A coupler on top of a towing robot has two rising pins; this is its mechanism's floor. From the centre, y to the rear: it lies on a flat plate and bolts to M8 posts at (±215, ±190). Thin aluminium walls join its edge, 554 x 772 mm inside with corners of 50 mm radius, set in 24 mm at the ends within x ±101 and slanting out from there at 75 degrees. Pins at (0, ±225) run in blocks that reach 25 mm ahead of and 35 mm behind them, with a 37.8 mm round foot, 3 mm long, and M5 threads at x ±19, 19 mm ahead of and 28 mm behind each pin. A lowered pin's foot hangs 4 mm above the floor's underside, over a spring of 9.3 mm inside diameter. M5 threads for an actuator lie at (17, 148) and (17, 164), M6 pillars at (±160, ±350) and (±256, 0), and cables rise at (±195, 0). M3 threads in the floor take a circuit board's standoffs at (75, -50), (145, -50), (75, 60) and (145, 60), and the screws of a sensor for lowered pins at (65.5, -81) and (75.5, -81). One pin may take 1,200 N lengthwise, 80 mm above the floor. Yearly need: 1,000.

The walls are welded on, so the floor is 5052, which keeps more of its strength beside a weld than a heat-treated alloy does.

Its 8 mm thickness serves the pins. Each sinks into a milled well, 38 mm wide and 6 mm deep, which gives it room to go down without making the coupler taller. The 2 mm left under the well is backed by the plate below. A 9 mm boss in the middle centres the spring, and the well's rim locates the block's round foot, so the screws needn't.

With 1,200 N at 80 mm, the block tips with 96 Nm, and the two far screws hold about 0.9 kN each. Their heads are countersunk from below, as are the pillars' screws, because the floor lies flat on the plate.

Two 44 x 80 mm windows pass the cables. The floor is laser-cut, drilled and tapped, and only the wells need the router.

The model, in CadQuery:

```python
"""Carrier floor."""

import math
import cadquery as cq

CARRIER_W = 560
CARRIER_L = 778
CARRIER_R = 53
CARRIER_RECESS, RECESS_HALF, RECESS_ANGLE = 24, 101, 75
CARRIER_T = 3
TUB_T = 8
PILLARS = [(x, y) for x in (-160, 160) for y in (-350, 350)] + [(-256, 0), (256, 0)]
CLEAR = {3: 3.4, 4: 4.5, 5: 5.5, 6: 6.6, 8: 9, 10: 11}
CARRIER_POST = (215, 190)
HATCH_X = 195
BOARD_EDGE = 5
CARRIER_BOARD, CARRIER_BOARD_AT = (80, 120), (110, 5)
PIN_Y = 225
SPRING_BOSS = 9
PIN_WELL, PIN_WELL_DEEP = 38, 6  # a pin sinks into the floor, so that 32 of it stay guided when it is up
GUIDE_HALF = 25
GUIDE_SCREWS = [(x, y) for x in (-19, 19) for y in (-19, 28)]
LINK_T = 10
WASHER_T = 1
CRANK_X = GUIDE_HALF + WASHER_T
LINK_X = CRANK_X + LINK_T + WASHER_T
ACTUATOR_REAR = 130
ACTUATOR_L = 200
FORK = (40, 52, 20)
JAW_SCREWS = (18, 34)  # from either eye of the actuator
ACTUATOR_X = LINK_X - FORK[0] / 2
LIMIT_X, LIMIT_SCREWS = LINK_X + LINK_T + 2.5, (16, 26)
TUB_WINDOW = (44, 80)


def sin(angle):
    return math.sin(math.radians(angle))


def cos(angle):
    return math.cos(math.radians(angle))


def both_halves(half):
    """An outline that is symmetric about x = 0, from its +x half."""
    return [*half, *((-x, y) for x, y in reversed(half))]


def four(x, y):
    return [(x, -y), (-x, -y), (x, y), (-x, y)]


CARRIER_POSTS = four(*CARRIER_POST)
HATCHES = [(HATCH_X, 0), (-HATCH_X, 0)]


def board_holes(size):
    """Mounting holes in a board's corners, and half way along a long board."""
    x, y = size[0] / 2 - BOARD_EDGE, size[1] / 2 - BOARD_EDGE
    return four(x, y) + [(0, -y), (0, y)] * (size[0] > 150)


PIN_YS = (-PIN_Y, PIN_Y)
RECESS_Y = CARRIER_RECESS - CARRIER_L / 2
ROD_EYE = ACTUATOR_REAR - ACTUATOR_L
LUG_Y = ROD_EYE - sum(JAW_SCREWS) / 2  # with the pins down, the middle of the lug by which the actuator moves the mechanism
LIMIT = (LIMIT_X, LUG_Y + 15)  # a sensor's place; that lug covers it in the last 2 mm of lowering
CARRIER_BOARD_POSTS = [(CARRIER_BOARD_AT[0] + x, CARRIER_BOARD_AT[1] + y) for x, y in board_holes(CARRIER_BOARD)]
BLOCK_FEET = [(x, pin + y) for pin in PIN_YS for x, y in GUIDE_SCREWS] + [(ACTUATOR_X, ACTUATOR_REAR + y) for y in JAW_SCREWS]


def edges_at(plate, *points):
    """The plate's upright edges at these points."""
    return plate.edges("|Z").filter(
        lambda e: any(math.dist((e.Center().x, e.Center().y), p) < 0.01 for p in points)
    )


RECESS_RUN = (CARRIER_RECESS - 3 * CARRIER_T * (1 - cos(RECESS_ANGLE))) / sin(RECESS_ANGLE)  # the flat between a recess's two bends
RECESS_END = RECESS_HALF + 3 * CARRIER_T * sin(RECESS_ANGLE) + RECESS_RUN * cos(RECESS_ANGLE)


def carrier_plate(inset, thickness):
    """A plate with the carrier's outline, or that of the room inside its walls."""
    skew = math.tan(math.radians(RECESS_ANGLE / 2))
    root = (RECESS_HALF + (CARRIER_T + inset) * skew, -RECESS_Y - inset)
    lip = (RECESS_END + (inset - 2 * CARRIER_T) * skew, CARRIER_L / 2 - inset)
    corner = (CARRIER_W / 2 - inset, CARRIER_L / 2 - inset)
    outline = both_halves([(x, -y) for x, y in (root, lip, corner)] + [corner, lip, root])
    plate = cq.Workplane("XY").polyline(outline).close().extrude(thickness)
    for point, r in ((corner, CARRIER_R - inset), (lip, 2 * CARRIER_T - inset), (root, CARRIER_T + inset)):
        plate = edges_at(plate, *four(*point)).fillet(r)
    return plate


TOP = cq.Workplane("XY", origin=(0, 0, TUB_T))
UNDERSIDE = cq.Workplane(cq.Plane(origin=(0, 0, 0), xDir=(1, 0, 0), normal=(0, 0, -1)))  # its y runs towards -y

windows = (
    cq.Workplane("XY")
    .pushPoints(HATCHES)
    .rect(*TUB_WINDOW)
    .extrude(TUB_T)
    .edges("|Z")
    .fillet(10)
)

floor = carrier_plate(CARRIER_T + 0.1, TUB_T).cut(windows)
floor = floor.copyWorkplane(TOP).pushPoints(CARRIER_POSTS).hole(CLEAR[8])
floor = (
    floor.copyWorkplane(TOP)
    .pushPoints(CARRIER_BOARD_POSTS + [(LIMIT[0] + x, LIMIT[1]) for x in LIMIT_SCREWS])
    .hole(3)  # M3 threads, drawn 3 wide; their drill is 2.5
)

# 90 degree seats for ISO 10642 heads
for places, size in ((PILLARS, 6), (BLOCK_FEET, 5)):
    floor = (
        floor.copyWorkplane(UNDERSIDE)
        .pushPoints([(x, -y) for x, y in places])
        .cskHole(CLEAR[size], 2 * 1.12 * size, 90)
    )

# a spring stands over the boss in each well
floor = (
    floor.copyWorkplane(TOP)
    .pushPoints([(0, y) for y in PIN_YS])
    .circle(PIN_WELL / 2)
    .circle(SPRING_BOSS / 2)
    .cutBlind(-PIN_WELL_DEEP)
)

result = floor
```
